Plastic track links of a small robot are hinged together by this part, 276,000 of them a year. Datum: the outboard end of the hinge.

- The hinge is 37 mm wide. Five barrels of one link, with seats of 1.51 to 1.60 mm, alternate with four of the next, which turn on the part in 1.7 mm bores.
- The outermost barrel is 2 mm wide and 3.6 mm across.
- The part goes in from outboard. A side plate stands 4.5 mm beyond the inboard end, so it must not travel further in.
- It must stay in while running, yet come out with a hand punch for repair, without cracking the acetal barrels.
- Pull across the hinge: 83 N when a track jams.
- Dry, dusty rooms.

It has to slide through four seats and hold in one. A pin that gripped all five would need several times the force and strain the plastic. So the shank is 1.5 mm, free in even the smallest seat, and only a knurled neck bites.

The neck is 1.65 mm over its crests and 1.8 mm long, so it sits inside the 2 mm outermost barrel. Held to 1.63 to 1.67 mm, it bites by 0.03 mm in the largest seat and 0.16 mm in the smallest. I estimate a hold of at least 20 N, to be tested.

A head of 2.4 mm, 0.6 mm thick, stops the pin against the barrel. The 37 mm shank ends level with the hinge, and its tip is tapered to find the bores.

The pull crosses eight shear planes: 83 / 8 / 1.77 = 6 MPa, so soft C10C wire is enough. It is headed in one blow, knurled and zinc plated.

The part in FreeCAD (millimetres):

```python
"""Track pin."""

import FreeCAD as App
import Part
from FreeCAD import Vector

PIN_SEAT = 1.55
PIN_D, PIN_L = 1.5, 37
PIN_HEAD_D, PIN_HEAD_H = 2.4, 0.6
PIN_KNURL_D, PIN_KNURL_L = PIN_SEAT + 0.1, 1.8  # over the crests; the knurl is drawn smooth


def pin_section():
    """Radius and height round the pin: the head bears on z = 0, and the knurled neck under it grips the outermost knuckle."""
    return [(0, -PIN_L), (PIN_D / 2 - 0.2, -PIN_L), (PIN_D / 2, -PIN_L + 0.4), (PIN_D / 2, -PIN_KNURL_L - 0.3), (PIN_KNURL_D / 2, -PIN_KNURL_L),
            (PIN_KNURL_D / 2, 0), (PIN_HEAD_D / 2, 0), (PIN_HEAD_D / 2, PIN_HEAD_H - 0.2), (PIN_HEAD_D / 2 - 0.2, PIN_HEAD_H), (0, PIN_HEAD_H)]


points = [Vector(r, 0, z) for r, z in pin_section()]
profile = Part.Face(Part.makePolygon(points + points[:1]))
pin = profile.revolve(Vector(0, 0, 0), Vector(0, 0, 1), 360)

result = pin
Part.show(result)
```
